A walking toy's legs are swung by two cranks on one cross shaft in its pelvis. Design that shaft. Positions are along its axis from the toy's middle.
- It runs in a greased acetal boss from -12.3 to +5.8 mm.
- An acetal gear sits on it from +6 to +12.5 mm and drives it.
- A crank sits at each end. The crank hubs begin at +12.5 and -12.5 mm, are 6.2 mm across outside, and are bored blind to 21.2 mm from the middle.
- Both cranks are the same moulding, turned end for end, and their pins must stand exactly opposite.
- All three are pushed on from the ends and must come to rest in their places.
- Torque: up to 0.073 N m, which one crank may have to take alone.
- 100,000 a year.

The shaft has to carry 0.073 N m into acetal and clock two equal cranks. It is 3 mm steel, 40 mm long, cold-headed from wire, because turning would be slow at this volume.

Each end has a flat 0.5 mm deep, both on the same side. One crank is the other turned end for end, and its pin stands a quarter turn round from its flat, so flats on one side put the pins opposite. The flats run from +6 and from -12.5 mm to the ends, and their inner ends stop the gear and the left crank. The right crank stops against the gear's hub.

The flat is 2.24 mm wide. In the gear, 6.5 mm long, its edge presses with 3 × 73/(6.5 × 1.12²) = 27 MPa, well under acetal's yield of about 65. A 2 mm shaft with a flat in proportion would reach 61 MPa. The crank hubs keep a wall of about 1.5 mm. Both ends are pointed to enter the bores, and stay 1.2 mm short of the bores' floors.

CAD program (FreeCAD, mm):

```python
"""Crank shaft."""

import FreeCAD as App
import Part
from FreeCAD import Vector

SHAFT_D = 3
FLAT = 0.5  # the depth of the flats that take the gear's drive and clock the cranks; the gear and the left crank stop on their ends
CRANK_SHAFT_L = 40
CRANK_HUB_X = 12.5
CRANK_GEAR_X = 6


def shaft_profile(d, z, top):
    """From z upward to top, with both ends pointed."""
    return [(0, z), (d / 2 - 0.3, z), (d / 2, z + 0.4), (d / 2, top - 0.4), (d / 2 - 0.3, top), (0, top)]


def spun(profile):
    """A piece turned about z."""
    points = [Vector(x, 0, z) for x, z in profile]
    face = Part.Face(Part.makePolygon(points + points[:1]))
    return face.revolve(Vector(0, 0, 0), Vector(0, 0, 1), 360)


CRANK_SHAFT = shaft_profile(SHAFT_D, -CRANK_SHAFT_L / 2, CRANK_SHAFT_L / 2)
CRANK_FLATS = [(CRANK_GEAR_X, CRANK_SHAFT_L / 2), (-CRANK_SHAFT_L / 2, -CRANK_HUB_X)]

result = spun(CRANK_SHAFT)
for a, b in CRANK_FLATS:
    result = result.cut(Part.makeBox(2 * SHAFT_D, SHAFT_D, b - a, Vector(-SHAFT_D, SHAFT_D / 2 - FLAT, a)))

Part.show(result)
```
